Keep fingers off a small motor's rotor, and hold one sensor beside it. Heights are from the circuit board's top.

The rotor is 45.8 mm across, from 2.0 to 10.3 mm. A 25 mm hub rises from it to 13.7 mm and must stand proud.

The 1 mm board offers four 2.2 mm holes at radius 25.7 mm (45°, 135°, 225°, 315°) and one 1.6 mm hole at radius 25.1 mm, 240°. Solder tails stand at radius 26.2 mm from −10° to 6°, a capacitor's corner at 26.3 mm at −22.5°. Elsewhere the board is clear to 28 mm.

The sensor is 4 mm wide, 1.5 thick and 3.1 high. Its centre is at radius 24.25 mm, −22.5°, its top at 7.1 mm; its inner face must see the rotor. It is soldered to the board from below.

A 45 N thumb on top must not reach the rotor. Moulds open without slides. 10,000 a year, indoors, up to 50 °C.

I mould it in PC-ABS, which is tough and melts neatly over a peg, so no screws are needed. Four 2 mm pegs pass through the board and are staked into 4.2 mm domes. A thinner fifth peg, 1.4 mm, lets it fit one way only.

The drum is 12.6 mm high, so the hub stands 1.1 mm proud through a 29 mm opening. Walls are 1 mm and the top is 1.4 mm, with its underside 0.9 mm above the rotor. I estimate that 45 N takes about 0.7 mm of that, to be tested. Eight tapered ribs run up the wall. The wall leans in by 0.6 mm over its height, which is ample draft.

The sensor sits in a pocket on the side, whose face at 26.1 mm just passes the capacitor. Its slot fits round the sensor's back and sides over the top 2.6 mm, with 0.05 mm for the glue that holds it there, and widens below as a lead-in. It is open downward and toward the rotor, so the core forms it in a straight pull.

The part in FreeCAD (millimetres):

```python
"""Cover."""

import math
import FreeCAD as App
import Part
from FreeCAD import Vector

EDGE = 0.2  # draws in the feet's tops; edges lower than this are not blended
MOUTH = 0.1  # taper of the pegs
BOARD_T = 1
BOND = 0.05  # glue line
COVER_H, COVER_WALL, COVER_EDGE_R = 12.6, 1, 1.3
COVER_TOP_T, COVER_INSIDE_R = 1.4, 0.8  # a 45 N thumb takes 0.7 of the 0.9 to the rotor
COVER_FOOT_R, COVER_TOP_R, COVER_OPENING_D = 24.8, 24.2, 29
RIM_R, RIM_H, RIM_ROOT_R = 25.9, 0.9, 24.7
DRAFT, BLEND_R, ROOT_BLEND_R = 2, 0.3, 0.5
MOUTH_H = 0.4  # the opening's round edge is formed by the cavity
RIBS, RIB_H, RIB_TOP_R = 8, 12, 24.5
RIB_FOOT_W, RIB_TOP_W, RIB_FOOT_R = 1.4, 0.8, (25.6, 26.3)  # on the rim, on a foot
PEG_R = 25.7
PEG_ANGLES = (45, 135, 225, 315)
PEG_D = 2
FOOT_D, FOOT_H = 3.7, 1.3
STAKE_D, STAKE_H = 4.2, 0.9
KEY_R, KEY_ANGLE, KEY_D, KEY_L = 25.1, 240, 1.4, 1.3  # the thin peg that clocks the cover
KEY_FOOT_D = 3.4
POCKET_ANGLE, POCKET_W, POCKET_R, POCKET_H, POCKET_EDGE_R = -22.5, 6.8, 26.1, 8, 0.8  # houses the index sensor
POCKET_WALL, POCKET_GRIP = 0.9, 2.6  # the slot under its roof holds the sensor 0.6 off the rotor
INDEX_T = 1.5
INDEX_W = 4
INDEX_R = 24.25


def polar(r, angle, z=0):
    return Vector(r * math.cos(math.radians(angle)), r * math.sin(math.radians(angle)), z)


def turned(shape, angle):
    """A copy turned about the cover's axis."""
    return shape.rotated(Vector(0, 0, 0), Vector(0, 0, 1), angle)


def rims(part, d, z):
    """The round edges about the axis with this diameter and z."""
    return [
        e for e in part.Edges
        if not e.Degenerated and isinstance(e.Curve, Part.Circle)
        and abs(2 * e.Curve.Radius - d) < 1e-3 and (e.Curve.Center - Vector(0, 0, z)).Length < 1e-3
    ]


def rectangle(r, length, width, z, grow=0):
    """A rectangle on +x that ends at r, grown by this much all round."""
    x1, x2, y = r - length - grow, r + grow, width / 2 + grow
    return Part.makePolygon([Vector(x1, -y, z), Vector(x2, -y, z), Vector(x2, y, z), Vector(x1, y, z), Vector(x1, -y, z)])


def cover_drum(wall=0, top=0, edge_r=COVER_EDGE_R):
    """The drum's outside, or its inside behind this wall and top."""
    top_r = COVER_TOP_R + (COVER_FOOT_R - COVER_TOP_R) * top / COVER_H - wall
    drum = Part.makeCone(COVER_FOOT_R - wall, top_r, COVER_H - top)
    drum = turned(drum, -POCKET_ANGLE)  # keeps the seam clear of the ribs and the pocket
    return drum.makeFillet(edge_r, rims(drum, 2 * top_r, COVER_H - top))


def cover_pocket():
    draw_in = POCKET_H * math.tan(math.radians(DRAFT / 2))
    pocket = Part.makeLoft([
        rectangle(POCKET_R, POCKET_W, POCKET_W, 0),
        rectangle(POCKET_R, POCKET_W, POCKET_W, POCKET_H, -draw_in),
    ], True, True)
    pocket = pocket.makeFillet(POCKET_EDGE_R, [e for e in pocket.Edges if e.CenterOfMass.z > 1e-3])
    return turned(pocket, POCKET_ANGLE)


def sensor_slot():
    """Holds the index sensor by its back, sides and top; below that it widens into a lead-in."""
    neck = POCKET_H - POCKET_WALL - POCKET_GRIP
    seat = INDEX_R + INDEX_T / 2 + BOND, 2 * INDEX_T, INDEX_W + 2 * BOND
    slot = Part.makeLoft([
        rectangle(*seat, 0, neck * math.tan(math.radians(DRAFT))),
        rectangle(*seat, neck),
        rectangle(*seat, neck + POCKET_GRIP),
    ], True, True)
    return turned(slot, POCKET_ANGLE)


def cover_rib(foot_r):
    """A round-backed rib that tapers up the wall, on +x."""
    root = COVER_TOP_R - 2 * COVER_WALL
    sections = []
    for z, crest, width in ((0, foot_r, RIB_FOOT_W), (RIB_H, RIB_TOP_R, RIB_TOP_W)):
        r = width / 2
        a, b = Vector(root + r, -r, z), Vector(crest - r, -r, z)
        c, d = Vector(crest - r, r, z), Vector(root + r, r, z)
        sections.append(Part.Wire([
            Part.LineSegment(a, b).toShape(),
            Part.Arc(b, Vector(crest, 0, z), c).toShape(),
            Part.LineSegment(c, d).toShape(),
            Part.Arc(d, Vector(root, 0, z), a).toShape(),
        ]))
    rib = Part.makeLoft(sections, True, True)
    return rib.makeFillet(BLEND_R, [e for e in rib.Edges if e.CenterOfMass.z > RIB_H - 1e-3])


def cover_wall():
    """The drum with its ribs and the pocket blended in."""
    drum, pocket, ribs = cover_drum(), cover_pocket(), [cover_rib(r) for r in RIB_FOOT_R]
    added = [turned(ribs[k % 2], k * 360 / RIBS) for k in range(RIBS)] + [pocket]
    wall = drum.multiFuse(added).removeSplitter()

    # the edges where the ribs and the pocket meet the drum
    outer = Part.Compound(added)
    joints = []
    for e in wall.Edges:
        if e.Degenerated:
            continue
        middle = Part.Vertex(e.valueAt((e.FirstParameter + e.LastParameter) / 2))
        if middle.Z > EDGE and middle.distToShape(drum)[0] < 1e-3 and middle.distToShape(outer)[0] < 1e-3:
            joints.append(e)
    return wall.makeFillet(ROOT_BLEND_R, joints)


def cover_foot(d, r, angle):
    foot = Part.makeCone(d / 2 - BLEND_R / 2, d / 2 - EDGE, FOOT_H)
    foot = foot.makeFillet(BLEND_R, rims(foot, d - 2 * EDGE, FOOT_H))
    return turned(foot, angle + 180).translated(polar(r, angle))  # its seam is inside the wall


def rim_outline():
    """The rim's circle and the feet's, with round corners between them."""
    corner_r = RIM_R + COVER_WALL
    feet = []
    for angle, r, foot_r in sorted([(a, PEG_R, FOOT_D / 2) for a in PEG_ANGLES] + [(KEY_ANGLE, KEY_R, KEY_FOOT_D / 2)]):
        half = math.degrees(math.acos((r**2 + corner_r**2 - (foot_r + COVER_WALL)**2) / (2 * r * corner_r)))
        feet.append((angle, r, foot_r, half))

    edges = []
    for foot, next_foot in zip(feet, feet[1:] + feet[:1]):
        angle, r, foot_r, half = foot
        center = polar(r, angle)
        corners = []
        for side in (angle - half, angle + half):
            corner = polar(corner_r, side)
            on_rim = polar(RIM_R, side)
            on_foot = center + (corner - center) * (foot_r / (foot_r + COVER_WALL))
            inward = (on_rim + on_foot) * 0.5 - corner
            corners.append((on_rim, corner + inward * (COVER_WALL / inward.Length), on_foot))
        (rim_1, middle_1, foot_1), (rim_2, middle_2, foot_2) = corners
        start, end = angle + half, next_foot[0] - next_foot[3]
        gap = (end - start) % 360
        edges += [
            Part.Arc(rim_1, middle_1, foot_1).toShape(),
            Part.Arc(foot_1, polar(r + foot_r, angle), foot_2).toShape(),
            Part.Arc(foot_2, middle_2, rim_2).toShape(),
            Part.Arc(rim_2, polar(RIM_R, start + gap / 2), polar(RIM_R, end)).toShape(),
        ]
    return Part.Wire(edges)


def cover_outside():
    outside = Part.Face(rim_outline()).extrude(Vector(0, 0, RIM_H))
    outside = outside.makeFillet(BLEND_R, [e for e in outside.Edges if e.CenterOfMass.z > RIM_H - 1e-3])
    root = Part.makeCylinder(RIM_ROOT_R, RIM_H, Vector(0, 0, RIM_H))
    outside = outside.fuse(turned(root, POCKET_ANGLE))
    outside = outside.makeFillet(ROOT_BLEND_R, rims(outside, 2 * RIM_ROOT_R, RIM_H))

    feet = [cover_foot(FOOT_D, PEG_R, angle) for angle in PEG_ANGLES]
    feet.append(cover_foot(KEY_FOOT_D, KEY_R, KEY_ANGLE))
    outside = outside.multiFuse(feet + [cover_wall()]).removeSplitter()

    opening = Part.makeCylinder(COVER_OPENING_D / 2, MOUTH_H, Vector(0, 0, COVER_H - MOUTH_H))
    outside = outside.cut(opening)
    return outside.makeFillet(BLEND_R, rims(outside, COVER_OPENING_D, COVER_H))


def cover_room():
    drum, slot = cover_drum(COVER_WALL, COVER_TOP_T, COVER_INSIDE_R), sensor_slot()
    mouth_h = COVER_TOP_T - MOUTH_H
    mouth = Part.makeCone(
        COVER_OPENING_D / 2 + mouth_h * math.tan(math.radians(DRAFT)), COVER_OPENING_D / 2, mouth_h,
        Vector(0, 0, COVER_H - COVER_TOP_T),
    )
    return drum.multiFuse([slot, mouth]).removeSplitter()


def cover_pegs(staked):
    """Four pegs, as moulded or with their ends melted into domes under the board, and the clocking peg."""
    dome_r = (STAKE_D**2 / 4 + STAKE_H**2) / (2 * STAKE_H)
    spare = STAKE_H**2 * (dome_r - STAKE_H / 3) / (PEG_D / 2 - MOUTH / 2) ** 2
    shank = [Vector(0, 0, 0), Vector(PEG_D / 2, 0, 0), Vector(PEG_D / 2, 0, -BOARD_T)]
    if staked:
        brim = Vector(STAKE_D / 2, 0, -BOARD_T)
        tip = Vector(0, 0, -BOARD_T - STAKE_H)
        half = math.asin(STAKE_D / 2 / dome_r) / 2
        middle = tip + Vector(dome_r * math.sin(half), 0, dome_r * (1 - math.cos(half)))
        edges = Part.makePolygon(shank + [brim]).Edges
        edges += [Part.Arc(brim, middle, tip).toShape(), Part.LineSegment(tip, shank[0]).toShape()]
    else:
        end = [Vector(PEG_D / 2 - MOUTH, 0, -BOARD_T - spare), Vector(0, 0, -BOARD_T - spare)]
        edges = Part.makePolygon(shank + end + [shank[0]]).Edges
    peg = Part.Face(Part.Wire(edges)).revolve(Vector(0, 0, 0), Vector(0, 0, 1), 360)
    key = Part.makeCone((KEY_D - MOUTH) / 2, KEY_D / 2, KEY_L, polar(KEY_R, KEY_ANGLE, -KEY_L))
    return [peg.translated(polar(PEG_R, angle)) for angle in PEG_ANGLES] + [key]


staked = True  # as fitted to the board; the mould needs False, which gives straight pegs 3.3 long

outside, room, pegs = cover_outside(), cover_room(), cover_pegs(staked)
result = outside.cut(room).multiFuse(pegs).removeSplitter()
Part.show(result)
```
